A toy robot's wheel drive needs a housing that holds its motor and gears; a separate lid closes it and carries the outer ends of shaft and pins. From the wheel axis (0, 0), with z outward from the motor's mounting face:
- Motor: 6.2 mm boss at (-16.9, 13.3), two M2 screws 12.3 mm apart across.
- Gear pins, 2 mm: at (-5.2, 14.3) and (6.7, 15.4). Their gears are 18.7 mm across and start at z = 3.4 and 6.
- Output gear: 25.2 mm across, on the axis, from z = 11.
- Shaft bush, 9 mm outside: z = -2.5 to 1.5.
- Frame deck: at y = -15.7, with 2.2 mm screws rising at x = ±16.5, z = 0.
- Circuit board: rests at y = 29.9, with 2.2 mm screws coming down at x = ±21.5, z = 0.

Tooth force reaches 17 N and wheel torque 0.2 N m. Grease must stay in. We need 20,000 a year.

The case has to fix six positions relative to one another, so one ABS moulding carries them all. ABS shrinks little and evenly, and takes thread-forming screws.

The wall follows the gears like a belt, 0.5 to 0.6 mm off their tips, and is 1.5 mm thick at the rim. It ends at z = 10.2 in a 0.8 mm tongue that centres the lid and helps keep the grease in.

The pins press into 1.98 mm holes with closed bottoms. Their bosses rise to just under each gear, which shortens the free length of the pin. The bush sits in a boss with a 1.2 mm shoulder behind it, so it cannot push through.

Two feet and two horns carry the deck's and the board's screws. Thin ribs tie them to the wall. At 0.2 N m the feet, 33 mm apart, take only 6 N each. Their holes run across the mould's opening and need two slides; everything else draws straight.

The part in FreeCAD (millimetres):

```python
"""Gear case."""

import FreeCAD as App
import Part
from FreeCAD import Vector
from math import acos, atan2, cos, degrees, dist, radians, sin, tan

DRAFT, CORE_DRAFT = 0.6, 0.8
SIDES = (1, -1)  # toward +x, toward -x
PILOT_22 = 1.7
BOSS_22 = 4.8
AXLE_Z = 35
MAIN_Z = 64.9
CASE_WALL = 1.5
CASE_H = 10.2
TONGUE_T = 0.7
TONGUE_H = 0.8
RIB_T = 1
RIB_H = 6
RIB_L = 10
MODULE = 0.6
SHIFT = 0.45
MOTOR_TEETH, WHEEL_TEETH, PINION_TEETH, OUTPUT_TEETH = 9, 30, 10, 40
GEAR_Z = 3.4
GEAR_STEP = 2.6
GEAR_ROOM = 0.6
OUTPUT_SPREAD = 0.25
PIN_D = 2
PIN_Z = 0.9
PIN_BOSS_D = 4.3
PIN_A_ANGLE, PIN_B_ANGLE, MOTOR_ANGLE = 110, 5, 185
LID_EARS = [(-20.5, -0.9, 37.5), (19.4, 7.8, 166)]  # x, y, the way to the wall
FOOT_Y, FOOT_H, HORN_Y, HORN_H = 16.5, 6.7, 21.5, 7
MOTOR_BOSS_D = 6.2
MOTOR_SCREWS = 12.3
BUSH_D = 9
BUSH_L = 4
BUSH_BOSS_D = 12.6
SHOULDER_D, SHOULDER_T = 6.6, 1.2  # the hole through the shoulder behind the bush, and the shoulder's thickness
SHAFT_Z = CASE_WALL - BUSH_L
FRAME_Z = 17.5
FRAME_T = 1.8
DECK_Z = FRAME_Z + FRAME_T


def polar(r, angle, centre=(0, 0)):
    return centre[0] + r * cos(radians(angle)), centre[1] + r * sin(radians(angle))


def symmetric(points):
    return points + [(-x, y) for x, y in reversed(points)]


def lean(height, draft=DRAFT):
    return abs(height) * tan(radians(draft))


PIN_A = polar(MODULE * (OUTPUT_TEETH + PINION_TEETH) / 2 + OUTPUT_SPREAD, PIN_A_ANGLE)
PIN_B = polar(MODULE * (WHEEL_TEETH + PINION_TEETH) / 2, PIN_B_ANGLE, PIN_A)
MOTOR_AT = polar(MODULE * (WHEEL_TEETH + MOTOR_TEETH) / 2, MOTOR_ANGLE, PIN_A)
MOTOR_SCREWS_AT = [(MOTOR_AT[0] + s * MOTOR_SCREWS / 2, MOTOR_AT[1]) for s in SIDES]


def placed(shape, x, y, angle=0):
    """The shape turned about z, then moved to x, y."""
    place = App.Placement(Vector(x, y, 0), App.Rotation(Vector(0, 0, 1), angle))
    return shape.transformed(place.toMatrix())


def along_y(shape, x):
    """The shape with its z axis laid along y, at this x."""
    return shape.rotated(Vector(0, 0, 0), Vector(1, 1, 1), 240).translated(Vector(x, 0, 0))


def peg(d, root, tip, draft=DRAFT):
    """A drafted boss or cored hole from z = root to z = tip, d across at its tip."""
    radii = (d / 2 + lean(tip - root, draft), d / 2)
    return Part.makeCone(*(radii if tip > root else radii[::-1]), abs(tip - root), Vector(0, 0, min(root, tip)))


def bore(d, z0, z1):
    """A plain cylinder from z0 up to z1."""
    return Part.makeCylinder(d / 2, z1 - z0, Vector(0, 0, z0))


def pilot(d, mouth, end):
    """The cored hole for a thread-forming screw, which enters at z = mouth."""
    return peg(d + 0.1 - 2 * lean(end - mouth, CORE_DRAFT), mouth, end, CORE_DRAFT)


def lead_in(d, z, way, size=0.3):
    """Chamfers the mouth, at z, of a hole that runs up (1) or down (-1) from there."""
    return peg(d - 0.1, z, z + way * (size + 0.05), 45)


def belt(circles, grown=0):
    """The outline of a belt round these circles, which are listed anticlockwise as centre and radius."""
    pairs = list(zip(circles, circles[1:] + circles[:1]))
    normals = [degrees(atan2(b[1] - a[1], b[0] - a[0]) - acos((ra - rb) / dist(a, b))) for (a, ra), (b, rb) in pairs]
    edges = []
    for k, ((a, ra), (b, rb)) in enumerate(pairs):
        start = normals[k - 1]
        end = start + (normals[k] - start) % 360
        edges.append(Part.makeCircle(ra + grown, Vector(a[0], a[1], 0), Vector(0, 0, 1), start, end))
        x0, y0 = polar(ra + grown, normals[k], a)
        x1, y1 = polar(rb + grown, normals[k], b)
        edges.append(Part.LineSegment(Vector(x0, y0, 0), Vector(x1, y1, 0)).toShape())
    return Part.Wire(edges)


def pad(x0, x1, y0, y1, root, tip, radius=0):
    """A drafted block from z = root to z = tip, with these edges at its tip."""
    sections = []
    for z, g in ((root, lean(tip - root)), (tip, 0)):
        if radius:
            left, right, low, high = x0 + radius, x1 - radius, y0 + radius, y1 - radius
            corners = [(right, low), (right, high), (left, high), (left, low)]
            section = belt([(corner, radius) for corner in corners], g)
        else:
            corners = [(x0 - g, y0 - g), (x1 + g, y0 - g), (x1 + g, y1 + g), (x0 - g, y1 + g), (x0 - g, y0 - g)]
            section = Part.makePolygon([Vector(x, y, 0) for x, y in corners])
        sections.append(section.translated(Vector(0, 0, z)))
    return Part.makeLoft(sections, True, True)


def tip_r(teeth, shift):
    return MODULE * (teeth / 2 + 1 + shift)


def case_outline(grown):
    """The room of the gears and of the motor's screws."""
    wheel = tip_r(WHEEL_TEETH, -SHIFT) + GEAR_ROOM
    return belt([((0, 0), tip_r(OUTPUT_TEETH, 0) + GEAR_ROOM), (PIN_B, wheel), (PIN_A, wheel), (MOTOR_SCREWS_AT[1], 2.6)], grown)


def case_block(grown, root, tip):
    bottom = case_outline(grown + lean(tip - root)).translated(Vector(0, 0, root))
    top = case_outline(grown).translated(Vector(0, 0, tip))
    return Part.makeLoft([bottom, top], True, True)


foot, horn = DECK_Z - AXLE_Z, MAIN_Z - AXLE_Z
case = case_block(CASE_WALL, 0, CASE_H)
solids, holes = [], []

points = symmetric([(FOOT_Y, foot), (FOOT_Y, foot + FOOT_H), (12, -4), (16, 12), (HORN_Y, horn - HORN_H), (HORN_Y, horn - 2), (HORN_Y - 8, horn - 6)])
plate = Part.Face(Part.makePolygon([Vector(x, y, 0) for x, y in points + points[:1]]))
solids.append(plate.extrude(Vector(0, 0, CASE_WALL)))
solids.append(case_block(TONGUE_T, CASE_H, CASE_H + TONGUE_H))
for s, horn_pin in zip(SIDES, (PIN_B, MOTOR_AT)):  # ribs from the horns and the feet to the wall
    for (x, y), (to_x, to_y) in (((s * HORN_Y, horn - HORN_H + 1), horn_pin), ((s * FOOT_Y, foot + FOOT_H - 1), (0, 0))):
        rib = pad(0, RIB_L, -RIB_T / 2, RIB_T / 2, 0, RIB_H)
        solids.append(placed(rib, x, y, degrees(atan2(to_y - y, to_x - x))))
for x, y, way in LID_EARS:
    solids.append(placed(pad(-BOSS_22 / 2, 3, -BOSS_22 / 2, BOSS_22 / 2, 0, CASE_H, 2.2), x, y, way))
    holes.append(placed(pilot(PILOT_22, CASE_H, CASE_WALL), x, y, way))
for s in SIDES:
    solids.append(along_y(bore(BOSS_22, foot, foot + FOOT_H), s * FOOT_Y))
    holes.append(along_y(pilot(PILOT_22, foot, foot + FOOT_H), s * FOOT_Y))
    solids.append(along_y(bore(BOSS_22, horn - HORN_H, horn), s * HORN_Y))
    holes.append(along_y(pilot(PILOT_22, horn, horn - HORN_H + 1.2), s * HORN_Y))
solids.append(peg(BUSH_BOSS_D, 0, SHAFT_Z - SHOULDER_T))
holes.append(case_block(-lean(CASE_H), CASE_H + TONGUE_H, CASE_WALL))

for solid in solids:
    case = case.fuse(solid).removeSplitter()
for hole in holes:
    case = case.cut(hole)

for (x, y), z in ((PIN_A, GEAR_Z), (PIN_B, GEAR_Z + GEAR_STEP)):
    case = case.fuse(placed(peg(PIN_BOSS_D, CASE_WALL, z - 0.1, draft=1.5), x, y))
    case = case.cut(placed(bore(PIN_D - 0.02, PIN_Z, z), x, y))

holes = [
    bore(BUSH_D - 0.08, SHAFT_Z, CASE_WALL),
    lead_in(BUSH_D, CASE_WALL, -1, 0.4),
    peg(BUSH_D - 0.08, CASE_WALL, CASE_WALL - 1.2, 3),
    peg(SHOULDER_D, SHAFT_Z, SHAFT_Z - SHOULDER_T, 3),
    placed(bore(MOTOR_BOSS_D + 0.1, 0, CASE_WALL), *MOTOR_AT),
]
holes += [placed(bore(2.2, 0, CASE_WALL), x, y) for x, y in MOTOR_SCREWS_AT]
for hole in holes:
    case = case.cut(hole)

result = case.removeSplitter()
Part.show(result)
```
